- Holds the stator and lower bearing of a frameless motor in an exoskeleton's joint drive.
- Datum: the drive housing's ledge; heights up from it, all round the motor axis.
- Stator: 60 mm across, from −16 to −1, bonded in. The rotor runs inside it with a 0.5 mm gap.
- Lower bearing: 688, 16 mm outside, 5 wide, from −21.5 to −16.5.
- Above: a plate with the upper bearing joins at +4; its 59.96 mm spigot enters by 1.5, and two M3 screws at y ±36 hold it.
- Housing: round pocket 66 mm across, floor at −23; above the ledge a recess of 67 × 82. M4 threads at x ±26.5, y ±28.
- The motor must shift ±1 mm along x to tension a belt.
- Peak torque 1.06 N·m; the motor's heat leaves through the housing.
- Needed: 400 a year.

The 0.5 mm rotor gap rules this part. Stator bore and bearing seat must share one axis, so both are bored in one set-up, from above. The plate's spigot then centres in the same 60 mm bore and brings the upper bearing into line.

The pocket fixes the wall. At 63.6 mm outside, the can moves 1 mm either way in the 66 mm pocket and still clears it by 0.2. That leaves a 1.8 mm wall, enough for 1.06 N·m, which is only 35 N at the stator's rim. The floor is 6 mm thick: a 5 mm bearing seat and a 1 mm lip.

A 4 mm flange rests on the ledge. It carries heat into the housing and has four slots, 4.5 mm wide, that give the belt's ±1 mm. Two ears reach out for the plate's M3 threads, and the rest of the outline is cut back.

I mill it from 6061-T6, which conducts well and bores cleanly. The flange isn't round, so a lathe alone wouldn't finish it.

CAD program (FreeCAD, mm):

```python
"""Motor can. Origin on the motor axis, 26 below the housing's ledge; z points up."""

import math
import FreeCAD as App
import Part
from FreeCAD import Vector

SPLIT = 30
MOTOR_D = 60
MOTOR_LEDGE = 26
MOTOR_BEARINGS_Z = (4.5, 28.5)
MOTOR_SEAT = 15.99
MOTOR_SCREWS = [(x, y) for x in (-26.5, 26.5) for y in (-28, 28)]
CAN_SCREWS = [(0, 36), (0, -36)]
CLEAR = {2.5: 2.9, 3: 3.4, 4: 4.5, 5: 5.5, 6: 6.6, 8: 9}  # ISO 273 medium


def pad(face, start, end):
    solid = face.extrude(Vector(0, 0, end - start))
    solid.translate(Vector(0, 0, start))
    return solid


def slot(a, b, wide):
    a, b = Vector(*a, 0), Vector(*b, 0)
    tip = (b - a).normalize() * (wide / 2)
    side = Vector(-tip.y, tip.x, 0)
    return Part.Face(Part.Wire([
        Part.LineSegment(a - side, b - side).toShape(),
        Part.Arc(b - side, b + tip, b + side).toShape(),
        Part.LineSegment(b + side, a + side).toShape(),
        Part.Arc(a + side, a - tip, a - side).toShape(),
    ]))


def outline(*corners):
    """A polygon; a corner's third number is its radius."""
    points = [Vector(u, v, 0) for u, v, r in corners]
    arcs = []
    for i, (u, v, r) in enumerate(corners):
        corner = points[i]
        back = (points[i - 1] - corner).normalize()
        ahead = (points[(i + 1) % len(points)] - corner).normalize()
        half = back.getAngle(ahead) / 2
        reach = r / math.tan(half)
        middle = corner + (back + ahead).normalize() * (r / math.sin(half) - r)
        arcs.append((corner + back * reach, middle, corner + ahead * reach))
    edges = []
    for i, arc in enumerate(arcs):
        edges.append(Part.Arc(*arc).toShape())
        edges.append(Part.LineSegment(arc[2], arcs[(i + 1) % len(arcs)][0]).toShape())
    return Part.Face(Part.Wire(edges))


def boss(d, start, end):
    return Part.makeCylinder(d / 2, end - start, Vector(0, 0, start))


def bore(part, d, start, end, at=((0, 0),)):
    for x, y in at:
        part = part.cut(Part.makeCylinder(d / 2, abs(end - start), Vector(x, y, min(start, end))))
    return part


def lead_in(part, d, wide, start, toward):
    """A 90 degree countersink from `wide` at the face down to d."""
    deep = math.copysign((wide - d) / 2, toward - start)
    return part.cut(Part.makeCone(wide / 2, d / 2, abs(deep), Vector(0, 0, start), Vector(0, 0, math.copysign(1, deep))))


def seat(part, d, start, end):
    part = bore(part, d, start, end)
    return lead_in(part, d, d + 0.6, start, end)


def motor_flange(start, end):
    flange = pad(outline((32, -33, 4), (32, 33, 4), (12, 33, 6), (6, 40.5, 4), (-6, 40.5, 4), (-12, 33, 6), (-32, 33, 4), (-32, -33, 4), (-12, -33, 6), (-6, -40.5, 4), (6, -40.5, 4), (12, -33, 6)), start, end)
    for x, y in MOTOR_SCREWS:
        flange = flange.cut(pad(slot((x - 1, y), (x + 1, y), CLEAR[4]), start, end))  # belt tension
    return flange


p = motor_flange(MOTOR_LEDGE, SPLIT)
p = p.fuse(boss(63.6, 3.5, MOTOR_LEDGE)).removeSplitter()
p = seat(p, MOTOR_D, SPLIT, 10)
p = bore(p, 56, 9.5, 10)
p = seat(p, MOTOR_SEAT, 9.5, MOTOR_BEARINGS_Z[0])
p = bore(p, 13, 0, 5)
p = bore(p, 3, MOTOR_LEDGE, SPLIT, CAN_SCREWS)

result = p.removeSplitter()
Part.show(result)
```
